In a robotic mower this housing holds the blade motor, leads its heat to the air below, keeps water out, and moves the cut through 40 mm in one turn by hand; 2,000 a year. Heights count from the underside of its floor. The motor, 63 mm across, 78 long and 1.4 kg, has a 22 mm spigot, four M5 threads on a 46 mm circle for screws from below with bonded seals under their heads, and a 12 mm shaft with a 24 × 7 mm lip seal. The fixed drum round it has a 104 mm bore, a lip seal for a 95 mm track that rides between 4 and 50 mm, a 95.4 mm guide above the seal that reaches 53 mm at the lowest cut, four nut shoes for a six-start right-hand thread between 56 and 112 mm, two spring leaves, 135° apart and 48.8 mm from the axis, that mark eighths of a turn and press with 85 N each on the thread's full crests, and a 103.6 mm ring that must stop it at 114 mm. A blade guard with a 60.4 mm bore hangs below on four M4 screws, 37 mm from the axis at 0, 105, 180 and 270°.

Heat has to leave through the wall of a sealed box, so the cup is aluminium. Die casting A380 forms the thread at once; cutting six starts in 2,000 solid cups would cost far more machine time.

Two slides form the thread, which is broken where they part. Its lead angle is only about 7°, but greased it could still creep down, so the crests are cast with flats, 98.4 mm apart, for the leaves to rest on. A flange 110 mm across at the top meets the ring at the lowest cut.

The seal's track is cast at 96 mm and turned to 95, in one chucking with the shaft seal's bore. The bore inside is 88 mm, which leaves room beside the motor for the guard's four screw bosses. These are blind, so water can't follow the threads. The metal enters through a disc gate in the shaft's hole, which the turning removes.

The model, in build123d:

```python
"""Motor cup."""

import functools
import math
from build123d import *

BOSS_DRAFT = 0.6
CUP_R = 48
CUP_IN = 44
CUP_DRAFT = 0.9
CUP_H = 117
CUP_FLOOR = 3.5
CUP_FLANGE_R = 55
BAND_D = 95
BAND_TO = 53
SPINDLE_SEAL_D = 24
SPINDLE_SEAL_W = 7
CUP_FOOT = -6
LEAD, STARTS, THREAD_R, THREAD_FROM, THREAD_TO, THREAD_HALF, DETENT_FLAT, DETENTS = 40, 6, 51, 57, 109, 45.5, 49.2, 8
THREAD_ROOT_W = 4
THREAD_CREST_W = 1.6
SHIELD_PILOT = 30
SHIELD_SCREW_R, SHIELD_SCREW_ANGLES, SHIELD_TAP = 37, (0, 105, 180, 270), 8.5  # uneven, so that the guard fits one way only
MOTOR_PCD = 46
MOTOR_SPIGOT = 22


def outline(corners, inset=0):
    """A face inside anticlockwise corners (x, y, radius), drawn in all round by inset."""
    points, ends = [Vector(c[0], c[1]) for c in corners], []
    for k, corner in enumerate(corners):
        come, go = (points[k] - points[k - 1]).normalized(), (points[(k + 1) % len(points)] - points[k]).normalized()
        turn = math.atan2(come.cross(go).Z, come.dot(go))
        left = Vector(-come.Y - go.Y, come.X + go.X).normalized()
        tip = points[k] + left * (inset / math.cos(turn / 2))
        radius = max(corner[2] - math.copysign(1, turn) * inset, 0.5) if len(corner) > 2 and corner[2] else 0
        reach = radius * abs(math.tan(turn / 2))
        ends.append((tip - come * reach, tip + left * math.copysign(radius / math.cos(turn / 2) - radius, turn), tip + go * reach, radius))
    edges = []
    for k, (start, middle, end, radius) in enumerate(ends):
        edges.append(Edge.make_line(ends[k - 1][2], start))
        if radius:
            edges.append(Edge.make_three_point_arc(start, middle, end))
    return Face(Wire(edges))


def drafted(corners, z0, z1, draft, inset=0):
    """A solid on an outline at z0 that narrows by the draft on its way up or down to z1."""
    with BuildPart() as solid:
        extrude(Pos(0, 0, z0) * outline(corners, inset), abs(z1 - z0), dir=(0, 0, z1 - z0), taper=draft)
    return solid.part


def turned(profile, inset=0, arc=360):
    """A solid of revolution about z from its corners (r, z, radius)."""
    with BuildPart() as solid:
        revolve(Plane.XZ * outline(profile, inset), Axis.Z, arc)
    return solid.part


def peg(d, z0, z1, draft=BOSS_DRAFT, at=(0, 0)):
    """A boss or core pin, d across at z0, that narrows by the draft toward z1."""
    tip = d / 2 - abs(z1 - z0) * math.tan(math.radians(draft))
    return Pos(*at) * turned([(0, z0), (d / 2, z0), (tip, z1), (0, z1)])


def oblong(width, length, radius, at=(0, 0)):
    return [(at[0] + sx * width / 2, at[1] + sy * length / 2, radius) for sx, sy in ((1, -1), (1, 1), (-1, 1), (-1, -1))]


def polar(radius, angle, at=(0, 0)):
    return at[0] + radius * math.cos(math.radians(angle)), at[1] + radius * math.sin(math.radians(angle))


PITCH = LEAD / STARTS
MOTOR_HOLES = [polar(MOTOR_PCD / 2, a) for a in range(45, 360, 90)]
SHIELD_SCREWS = [polar(SHIELD_SCREW_R, a) for a in SHIELD_SCREW_ANGLES]


def ridge(section, start, sweep_angle, z):
    """A length of right-hand thread of this (r, z) section, from the angle start; it passes the angle 0 at height z."""
    path = Helix(LEAD, LEAD * sweep_angle / 360, CUP_R, mode=Mode.PRIVATE)
    return Pos(0, 0, z + LEAD * start / 360) * Rot(0, 0, start) * Solid.sweep(Plane.XZ * outline(section), path, is_frenet=True)


@functools.cache
def cup_thread():
    """Six starts, broken where the die parts, with three flats on each side: at every eighth of a turn, 5 mm of cut, a leaf lies on one."""
    flare = (THREAD_ROOT_W - THREAD_CREST_W) / 2 / (THREAD_R - CUP_R)
    section = [(CUP_R - 1, -THREAD_ROOT_W / 2 - flare), (THREAD_R, -THREAD_CREST_W / 2), (THREAD_R, THREAD_CREST_W / 2), (CUP_R - 1, THREAD_ROOT_W / 2 + flare)]
    first, lengths = ridge(section, 10, 160, 0), []
    for z in (PITCH * k for k in range(7, 16)):
        angles = [min(max(360 * (limit - z) / LEAD, 0), 180) for limit in (THREAD_FROM, THREAD_TO)]
        start, end = (min(max(polar(CUP_R, a)[0], -THREAD_HALF), THREAD_HALF) for a in angles)  # blunt, and drafted along the slide
        with BuildPart() as length:
            add(Pos(0, 0, z) * first)
            with BuildSketch():
                add(outline([(start + 1, 1), (start - 1.5, THREAD_R), (end + 1.5, THREAD_R), (end - 1, 1)]))
                RegularPolygon(DETENT_FLAT, DETENTS, major_radius=False, rotation=180 / DETENTS, mode=Mode.INTERSECT)
            extrude(amount=CUP_H, mode=Mode.INTERSECT)
        lengths.append(length.part)
    return lengths + [Rot(0, 0, 180) * s for s in lengths]


CUP_BAND = [(BAND_D / 2 - 1.2, 0), (BAND_D / 2, 3), (BAND_D / 2, BAND_TO), (CUP_R, BAND_TO + 0.5)]  # the seal's track, with its lead-in
SPINDLE_BORE = [(SPINDLE_SEAL_D / 2 + 0.4, CUP_FOOT), (SPINDLE_SEAL_D / 2, CUP_FOOT + 0.7), (SPINDLE_SEAL_D / 2, CUP_FOOT + SPINDLE_SEAL_W),
                (MOTOR_SPIGOT / 2, CUP_FOOT + SPINDLE_SEAL_W), (MOTOR_SPIGOT / 2, CUP_FLOOR - 0.5)]
CUP_CORE_D, CUP_GATE_T, SHIELD_DRILL = 20, 3, SHIELD_TAP + 2


@functools.cache
def make_motor_cup(machined=True):
    """Holds the blade motor and leads its heat out to the air over the blade; one turn in the drum moves it through the whole cutting range."""
    top, hub, pilot, core = CUP_H, SPINDLE_SEAL_D / 2 + 3, SHIELD_PILOT, CUP_CORE_D / 2
    band = CUP_BAND if machined else [CUP_BAND[0], (CUP_R, 2)]
    bore = SPINDLE_BORE[::-1] if machined else [(core, CUP_FLOOR - 1.5), (core - 0.5, CUP_FOOT + CUP_GATE_T), (0, CUP_FOOT + CUP_GATE_T), (0, CUP_FOOT)]
    with BuildPart() as cup:
        add(turned([(hub - 0.3, CUP_FOOT), (hub, 0), (pilot - 2.2, 0), (pilot - 1.9, -2.5), (pilot - 0.3, -2.5), (pilot - 0.1, 0), *band, (CUP_R - 0.15, top - 3.2),
                    (CUP_FLANGE_R, top - 2.8), (CUP_FLANGE_R, top), (CUP_IN + (top - CUP_FLOOR) * math.tan(math.radians(CUP_DRAFT)), top),
                    (CUP_IN, CUP_FLOOR, 1.5), (MOTOR_SPIGOT / 2 + 0.5, CUP_FLOOR), *bore]))
        add(cup_thread() + [peg(8, SHIELD_DRILL + 3, CUP_FLOOR - 1, -3, at) for at in SHIELD_SCREWS])
        add([Rot(0, 0, a) * drafted(oblong(8, 3, 0, (SHIELD_SCREW_R + 5, 0)), CUP_FLOOR - 1, SHIELD_DRILL + 2, 3) for a in SHIELD_SCREW_ANGLES])
        if machined:
            add([peg(5.5, 0, CUP_FLOOR, 0, at) for at in MOTOR_HOLES] + [peg(4, 0, SHIELD_TAP, 0, at) for at in SHIELD_SCREWS], mode=Mode.SUBTRACT)
            add([peg(3.3, SHIELD_TAP, SHIELD_DRILL, 0, at) for at in SHIELD_SCREWS], mode=Mode.SUBTRACT)
    return cup.part


result = make_motor_cup()
```
